The owner of a window cleaning robot reads the water level through a pane in its rounded end. Positions are from the vertical axis of that end and from the seam between lower and upper shell.

- Lower shell: outside radius 69.0 mm at the seam, leaning inward by 7 degrees going down; wall 2.5 mm.
- Opening in it: 72.8 mm wide at the seam, narrowing by 3 degrees a side, 9.2 mm deep and open at the top.
- The upper shell closes the opening at the seam.
- Water tank behind: outside radius 63.8 mm at the seam, 1 degree smaller going down.
- The pane must not come out or fall in, and should need no fastener or glue.
- It meets water, cleaning liquid and knocks against window frames.
- Yearly need: 50,000.

Knocks and the need to see through it point to polycarbonate, moulded in a dark blue tint. Ammonia and strong alkalis, which some glass cleaners contain, make it craze and crack, so the robot's instructions must allow only neutral cleaning liquid. The tool opens square to the pane.

The pane is 72.4 mm wide at the seam, which leaves 0.2 mm at each side of the opening. It is 2.6 mm thick, lies 0.2 mm below the shell's surface and has a 0.6 mm bevel round its face.

To hold it without screws, a U-shaped frame runs behind the wall, 2.2 mm beyond the pane at both sides and below. The wall stops it going outward and the tank, 0.2 mm behind, stops it going inward. The frame fills the space between the two, so it tapers from 2.5 mm thick at the seam to 1.3 mm at its foot. It is open in the middle, where the level must show. The window drops in from above, and the upper shell shuts it in.

The model, in build123d:

```python
"""Window. The rounded end's axis is at x = 0, y = -74, and the seam at z = 33.5; +z is up and -y points out of the pane."""

import math
from build123d import *

LOBE_Y = 74
LOBE_R = 69
SEAM_Z = 33.5
LOWER_LEAN = 7
WALL = 2.5
DRAFT = 1
WINDOW_W, WINDOW_Z, WINDOW_FLANGE, WINDOW_BEVEL = 72.4, 24.5, 2.2, 0.6
LIP_H = 2
SHELL_PLAY = 0.2
TANK_R = 64
TANK_SEAM_Z = 46


def tan(degrees):
    return math.tan(math.radians(degrees))


def window_notch(play):
    with BuildPart() as notch:
        with BuildSketch(Plane.XZ.offset(LOBE_Y + LOBE_R + 3)):
            high = SEAM_Z + LIP_H + 1
            half = lambda z: WINDOW_W / 2 + play - (SEAM_Z - z) * tan(3)
            Polygon((-half(WINDOW_Z), WINDOW_Z - play), (half(WINDOW_Z), WINDOW_Z - play), (half(high), high), (-half(high), high), align=None)
        extrude(amount=-LOBE_R / 3)
    return notch.part


def window_band(outer, inner, z0):
    """A half ring round the rounded end from z0 to the seam, between two insets from the lower shell's outside; inner None follows the tank."""
    r = lambda inset, z: TANK_R + SHELL_PLAY - (TANK_SEAM_Z - z) * tan(DRAFT) if inset is None else LOBE_R - inset - (SEAM_Z - z) * tan(LOWER_LEAN)
    with BuildPart() as band:
        with BuildSketch(Plane.XZ.offset(LOBE_Y)):
            Polygon((r(inner, z0), z0), (r(outer, z0), z0), (r(outer, SEAM_Z), SEAM_Z), (r(inner, SEAM_Z), SEAM_Z), align=None)
        revolve(axis=Axis((0, -LOBE_Y, 0), (0, 0, -1)), revolution_arc=180)
    return band.part


with BuildPart() as pane:
    add(window_band(0.2, WALL + 0.3, WINDOW_Z))
    add(window_notch(0), mode=Mode.INTERSECT)
    chamfer(pane.faces().filter_by(GeomType.CONE).sort_by(Axis.Y)[0].edges(), WINDOW_BEVEL)
with BuildPart() as window:
    add(window_band(WALL + 0.05, None, WINDOW_Z - WINDOW_FLANGE))  # the frame behind the wall
    add(window_notch(WINDOW_FLANGE), mode=Mode.INTERSECT)
    add(window_notch(-1.5), mode=Mode.SUBTRACT)
    add(pane.part)

result = window.part
```
